A drone's flap, 466 mm long, needs a hinge along its lower edge that lets it turn 5° up and 60° down thousands of times in dust and wet grass. Taking the hinge line as datum, the wing's lower skin ends 0.6 mm ahead and the flap's 0.6 mm behind, and upright plywood spars stand 5.5 mm to either side, above the skins. The servo's rod can pull with 53 N if the flap jams. Eighty are needed a year, and nothing may stand out below the wing.

Dust and a flush underside speak against pins and knuckles, so the hinge is a strip of fabric that bends in the gap. It is 0.2 mm thick and glued inside both skins, where it adds nothing to the outer surface.

The strip is 10 mm wide. Each half then ends 0.5 mm short of its spar and lies flat on the skin. The 1.2 mm between the skins stays free to flex, which leaves 4.4 mm glued on each side.

It is 462 mm long, ending 2 mm inside each end of the flap so that no loose thread reaches the gaps. Over 4.4 × 462 mm, the rod's 53 N puts only 0.03 MPa in the glue. Laser cutting gives straight edges without a die.

The part in CadQuery (millimetres):

```python
"""Flap hinge."""

import cadquery as cq

FLAP_END = 468
HINGE_LAP = 5
HINGE_CLOTH = 0.2
START, END = 1.5, FLAP_END - 0.5

result = (
    cq.Workplane("XY")
    .center((START + END) / 2, 0)
    .box(END - START - 4, 2 * HINGE_LAP, HINGE_CLOTH)
)
```
